A charging base guides its robot vacuum home with infrared beams. The lamps sit behind the front wall, and this part covers their opening. Origin: bottom centre of the opening, on the wall's outer face.

- The wall is 2.5 mm thick. Its opening is 40 mm wide and 12 mm high, and open at the bottom until the upper housing is set on the lower one, whose wall then closes it.
- A circuit board lies behind, with its front edge 4.5 mm from the outer face. It is 1.6 mm thick, and its underside is level with the opening's bottom.
- The three beams must pass over the middle 34 mm of the width.
- The lamps should not be seen from the room, and the front should look flush.
- Children will push and pick at it, so it must not come out forward.
- The assembly line wants no extra fixing step.
- 200,000 a year.

Smoked polycarbonate lets infrared through and looks black, so it hides the lamps, and it is tough enough for prying fingers.

Since the opening is closed only when the housings meet, I let them trap the part. It slips in from below, 11.9 mm high in the 12 mm opening, and needs neither screw nor glue.

Seen from above it is a hat. The pane is 39.8 mm wide, lies flush with the wall and is 1.6 mm thick. At each end it turns back through the wall to a flange that reaches 3 mm behind it, with 0.2 mm of play. The flanges stop it from being pulled out. Its foot is 4.3 mm deep, so the board's edge, 0.2 mm behind, keeps it from sliding in.

That edge backs only the lowest 1.6 mm, and a push higher up would tip a window with short returns over the lower wall's inner edge. From there to its upper front edge it measures 12.16 mm, so a squeeze of 0.16 mm would let it through the 12 mm opening. Above the board, each return therefore runs on straight back, to 10.3 mm from the outer face. A push at the top presses the returns down on the board, 0.2 mm below their ends and 7.8 mm behind the edge it tips over. That lets the top in by 0.3 mm, and with the 0.2 mm of play at the foot it gives 0.5 mm in all. I ask the board's designer to keep a strip under each return bare of parts and tracks: 3 mm wide, 19.1 mm from the middle, and 6.5 mm back from the front edge.

With smooth sides the window would drop out as the upper housing is lowered. So each return has a pointed ridge on its outer side, 0.3 mm high and 2 mm below the top, from 1 mm behind the face to the flange. With 0.1 mm of room at each side, the opening pinches it by 0.2 mm and holds the window until the housings meet.

The inside is hollowed to 36.6 mm between the returns, so the beams cross only the even pane. It is moulded with the draw toward the front and gated at a flange, where the mark is hidden. Behind the flanges the returns taper by half a degree on each side, so that they leave the mould.

The model, in build123d:

```python
"""Beacon window. A pane in the housing's notch, with a flange behind the wall and a return over the board at each side.

The brief's origin lies at (0, -62.5, 56) here; y runs into the base and z up."""

import functools
from build123d import *

WALL = 2.5
TOWER_HALF = (171.5, 62.5)
PLINTH_TOP = 56
BEACON_HALF = 20
BEACON_TOP = 68
BOARD_T = 1.6
DRAFT = 0.5


def rect(x0, x1, y0, y1, corner=0):
    with BuildSketch() as s:
        with Locations(((x0 + x1) / 2, (y0 + y1) / 2)):
            RectangleRounded(abs(x1 - x0), abs(y1 - y0), corner) if corner else Rectangle(abs(x1 - x0), abs(y1 - y0))
    return s.sketch


ACROSS = {"x": (Plane.YZ, 1), "y": (Plane.XZ, -1), "z": (Plane.XY, 1)}


def prism(sketch, start, end, draft=0, along="z"):
    """The sketch, extruded from start to end; on the way its sides lean in by draft, or out if that is negative. Of a list of sketches, what they share."""
    if isinstance(sketch, list):
        return functools.reduce(lambda a, b: a & b, [prism(s, start, end, draft, along) for s in sketch])
    plane, sign = ACROSS[along]
    plane, way = plane.offset(sign * start), plane.z_dir * sign * (end - start)
    solids = [Solid.extrude(plane * face, way) for face in sketch.faces()]
    if draft:
        neutral = Plane(plane.origin, z_dir=way)
        solids = [s.draft([f for f in s.faces() if abs(f.normal_at().dot(plane.z_dir)) < 0.5], neutral, draft) for s in solids]
    return Part(solids)


def pad(sketch, start, end, draft=0, along="z"):
    add(prism(sketch, start, end, draft, along))


def pocket(sketch, start, end, draft=0, along="z"):
    add(prism(sketch, start, end, draft, along), mode=Mode.SUBTRACT)


face = -TOWER_HALF[1]
with BuildPart() as window:
    pad(rect(-BEACON_HALF + 0.1, BEACON_HALF - 0.1, face, face + WALL + 0.3) + rect(-BEACON_HALF - 3, BEACON_HALF + 3, face + WALL + 0.2, face + WALL + 1.8), PLINTH_TOP, BEACON_TOP - 0.1)
    pocket(rect(-BEACON_HALF + 1.7, BEACON_HALF - 1.7, face + 1.6, face + WALL + 1.8), PLINTH_TOP, BEACON_TOP)
    for s in (1, -1):
        pad(rect(s * (BEACON_HALF - 1.7), s * (BEACON_HALF - 0.1), PLINTH_TOP + BOARD_T + 0.15, BEACON_TOP - 0.1), face + WALL + 1.8, face + 10.3, DRAFT, "y")  # rests on the board when the top is pushed; 0.2 over it at the end
        pad(rect(face + 1, face + WALL + 0.7, BEACON_TOP - 2.45, BEACON_TOP - 1.75), s * (BEACON_HALF - 0.1), s * (BEACON_HALF + 0.2), 45, "x")  # ridge that the notch pinches

result = window.part
```
